- 1,800 a year, three per gripper. Each hangs one soft finger's housing under a slotted plate.
- Datum: top face and inner face; x outwards, z down.
- Plate: lies on the top face. Two M4 nuts at x = 15 mm, nominally 13 mm apart, must slide sideways. Each is 9.5 mm square, with a boss 5.8 mm wide and 0.8 mm high above its shoulders, and 3.7 mm of body below them, the last 1.5 mm of which tapers to 5.8 mm wide.
- Housing: 25 mm wide, flat against the outer side. Its top is at z = 11.5 mm, its underside at z = 45 mm, and its air port at z = 29 mm, in the middle of its width. Two M3 screws, 17 mm apart, enter at z = 16 mm and reach 5 mm in. Two lugs at its foot, 19.4 mm apart, 8.5 mm high and 5.5 mm long, with a 2 mm fillet over each where it meets the housing, locate it sideways.
- Brackets should also join side by side on a 6 mm rod.
- Load: 100 N in any direction at the foot.

The nut slot runs straight across the part, so the whole side view can be one 6063-T6 profile. I saw it into 27 mm lengths and mill only the holes and notches.

- The slot has a 6.2 mm mouth and lips 1.5 mm thick. The nuts pull these lips up against the plate, which backs them, so they can be thin.
- The leg is 5.5 mm thick, level with the lugs, and holds the 5 mm of M3 thread. In the leg the push gives 100 × 29 / (21 × 5.5² / 6) = 27 MPa; the thinner slot wall needs a test.
- The head reaches 22 mm out, 7 mm past the nuts' centres, to resist tipping.
- A notch at each lower corner leaves a tongue 19 mm wide. It stands between the lugs with 0.2 mm each side.
- A 6.2 mm cross hole in the head is for the joining rod; the leg has a 3.4 mm one. A 6 mm hole would have no play on the 6 mm rod; this one has 0.2 mm.

CAD program (build123d, mm):

```python
"""Bracket. The origin is on the top and inner faces, at mid-width; z points up here, so the part lies at negative z. EAR_SCREW_Z and PORT_Z are heights above its foot."""

from build123d import *

M3 = 3
BRACKET_W, BRACKET_H, LEG_T = 27, 45, 5.5
HEAD_L, HEAD_H, HEAD_BEVEL_L, HEAD_BEVEL_H, PROFILE_R = 22, 10.5, 6, 4, 0.5
TSLOT_X, TSLOT_MOUTH, TSLOT_W, TSLOT_LIP, TSLOT_SIDE, TSLOT_DEPTH, TSLOT_FLOOR = 15, 6.2, 10, 1.5, 4.5, 7.7, 2.5
GANG_D, GANG_X, GANG_DROP, GANG_PIN_D = 6.2, 5, 4.7, 3.4  # cross holes that join modules side by side, the larger on a 6 mm rod
PEEP_D = 3  # hole through the leg, in line with the housing's air port
TONGUE_W, NOTCH_H, NOTCH_R = 19, 8.8, 2
EAR_SCREW_PITCH = 17
EAR_SCREW_Z = 29
PORT_Z = 16
BRACKET_SECTION = [
    (0, 0, PROFILE_R),
    (0, -BRACKET_H, PROFILE_R),
    (LEG_T, -BRACKET_H, PROFILE_R),
    (LEG_T, -HEAD_H, PROFILE_R),
    (HEAD_L - HEAD_BEVEL_L, -HEAD_H, 2),
    (HEAD_L, HEAD_BEVEL_H - HEAD_H, 2),
    (HEAD_L, 0, PROFILE_R),
    *[(TSLOT_X + side * wide / 2, -deep, r) for side in (1, -1) for wide, deep, r in
      [(TSLOT_MOUTH, 0, PROFILE_R), (TSLOT_MOUTH, TSLOT_LIP, PROFILE_R), (TSLOT_W, TSLOT_LIP, PROFILE_R), (TSLOT_W, TSLOT_SIDE, 1), (TSLOT_FLOOR, TSLOT_DEPTH, 1)][::side]],
]


def rounded_outline(corners, plane=Plane.XY):
    """A face through corners (x, y, radius)."""
    face = Face(Wire.make_polygon([(x, y, 0) for x, y, _ in corners]))
    if face.normal_at().Z < 0:
        face = -face
    for x, y, r in corners:
        if r:
            face = face.fillet_2d(r, [face.vertices().sort_by_distance((x, y, 0))[0]])
    return plane * face


notch = [(-1, NOTCH_H - BRACKET_H, 0), (LEG_T, NOTCH_H - BRACKET_H, NOTCH_R), (LEG_T, NOTCH_H - BRACKET_H + 2 * NOTCH_R, 0),
         (2 * LEG_T, NOTCH_H - BRACKET_H + 2 * NOTCH_R, 0), (2 * LEG_T, -BRACKET_H - 1, 0), (-1, -BRACKET_H - 1, 0)]
with BuildPart() as bracket:
    extrude(rounded_outline(BRACKET_SECTION, Plane.XZ), BRACKET_W / 2, both=True)
    # A notch at each side leaves the tongue that stands between the housing's lugs
    for side in (1, -1):
        extrude(rounded_outline(notch, Plane.XZ.offset(side * TONGUE_W / 2)), side * BRACKET_W, mode=Mode.SUBTRACT)
    with BuildSketch(Plane.XZ):
        with Locations((GANG_X, -GANG_DROP)):
            Circle(GANG_D / 2)
        with Locations((LEG_T / 2, PORT_Z - BRACKET_H)):
            Circle(GANG_PIN_D / 2)
    extrude(amount=BRACKET_W, both=True, mode=Mode.SUBTRACT)
    with BuildSketch(Plane.YZ):
        with Locations((0, EAR_SCREW_Z - BRACKET_H)), GridLocations(EAR_SCREW_PITCH, 0, 2, 1):
            Circle(M3 / 2)
        with Locations((0, PORT_Z - BRACKET_H)):
            Circle(PEEP_D / 2)
    extrude(amount=LEG_T, mode=Mode.SUBTRACT)

result = bracket.part
```
